Please design the plate that carries everything a patient hangs on, at the front of a lift carriage. Datum: the machine's middle, x to the right, z up from the hip axis.

- Behind it, two carriage sides take M8 screws at x ±143, z -75 and +61. Their cheeks leave 302 mm between them. Height available: z -85 to +71.
- In front, a seat post 27 wide and 90 high, its middle at x -6.5, with M10 threads at z -30, 0 and 30. The patient's 1,000 N acts 470 mm ahead of your rear face.
- Also in front, four rail blocks at x ±111, z ±29, each with four M5 threads, 36 apart in x and 32 in z. Each pair carries one robot leg, about 95 N m, and the torque of its hip drive, 200 N m at peak. It also carries an arm rest, on which the patient leans with 400 N, 575 mm ahead of your rear face.
- Between each pair a loose clamp piece is guided by two 6 mm pins at x ±94 and ±128, z 0.

30 a year, indoors.

The seat's load tips forward, so this plate works mainly in torsion between the post and its ends. Half of 470 N m, one leg's 95 N m, its drive's 200 N m and the arm rest's 230 N m give 760 N m at an end, if all come at once. A plate 156 x 15 mm then sees 760,000 / (0.313 x 156 x 15²) = 69 MPa. Where four M5 holes and a pin hole stand nearly in line, 128 mm of its height is left, and it sees about 84 MPa. 6061-T6 yields in shear at about 140 MPa, so it carries this.

I use the whole height on offer, since it also spreads the M8 screws 136 mm apart. The width is 301.4 mm, which leaves 0.3 mm to each cheek.

It stays a plain flat plate, milled and then drilled in a jig: rail blocks want one flat face, and nothing here needs a step. All screws pass through clearance holes, 9 mm for M8, 11 for M10 and 5.5 for M5, so no thread in this part carries the patient. Only the four pin holes are reamed, to 6 mm, because the pins are pressed in.

CAD program (FreeCAD, mm):

```python
"""Crossbeam. x runs to the machine's left, y up with the hip axis at y = 840, and z forward from the rear face."""

import FreeCAD as App
import Part
from FreeCAD import Vector

LEFT, RIGHT = -1, 1
SIDES = (LEFT, RIGHT)
CLEAR = {3: 3.4, 4: 4.5, 5: 5.5, 6: 6.6, 8: 9, 10: 11}


def both(*points):
    """The points and their mirror images in x."""
    return [(s * x, y) for x, y in points for s in SIDES]


def grid(dx, dy, x=0, y=0):
    return [(x + i * dx / 2, y + j * dy / 2) for i in SIDES for j in SIDES]


BLOCK_HOLES = grid(32, 36)
BOX_X = 155
BOX_Z = (755, 911)
BOX_MID = sum(BOX_Z) / 2
BOX_CHEEK_T = 4
BOX_BOSS_T = 20
CROSSBEAM_T = 15
CROSSBEAM_SCREW_Z = [BOX_MID + s * 68 for s in SIDES]
CROSSBEAM_SCREW_X = BOX_X - (BOX_CHEEK_T + BOX_BOSS_T) / 2
WIDTH_RAIL_Z = 29
WIDTH_BLOCK_X = 111
WIDTH_CLAMP_PINS = both((17, 0))
HIP_Z = 840
BACK_POST = (27, 90, 219)
BACK_WEB_T = 12
BACK_SLIDER_T = 16


def block(x0, x1, y0, y1, z0, z1):
    return Part.makeBox(x1 - x0, y1 - y0, z1 - z0, Vector(x0, y0, z0))


def holes(d, z0, z1, points):
    return [Part.makeCylinder(d / 2, z1 - z0, Vector(x, y, z0)) for x, y in points]


CROSSBEAM_SCREWS = both(*[(CROSSBEAM_SCREW_X, z) for z in CROSSBEAM_SCREW_Z])
WIDTH_BLOCKS = both(*[(WIDTH_BLOCK_X, HIP_Z + s * WIDTH_RAIL_Z) for s in SIDES])
WIDTH_BLOCK_SCREWS = [(x + dx, z + dz) for x, z in WIDTH_BLOCKS for dz, dx in BLOCK_HOLES]
CLAMP_PINS = both(*[(WIDTH_BLOCK_X + x, HIP_Z) for x, _ in WIDTH_CLAMP_PINS])
BACK_POST_X, BACK_POST_SCREW_Z = -BACK_SLIDER_T / 2 - BACK_WEB_T, (-30, 0, 30)
BACK_POST_SCREWS = [(-BACK_POST_X - BACK_POST[0] / 2, HIP_Z + z) for z in BACK_POST_SCREW_Z]

half = BOX_X - BOX_CHEEK_T - 0.3
beam = block(-half, half, *BOX_Z, 0, CROSSBEAM_T)
beam = beam.cut(
    holes(CLEAR[8], 0, CROSSBEAM_T, CROSSBEAM_SCREWS)
    + holes(CLEAR[10], 0, CROSSBEAM_T, BACK_POST_SCREWS)
    + holes(CLEAR[5], 0, CROSSBEAM_T, WIDTH_BLOCK_SCREWS)
    + holes(6, 0, CROSSBEAM_T, CLAMP_PINS)
)

result = beam
Part.show(result)
```
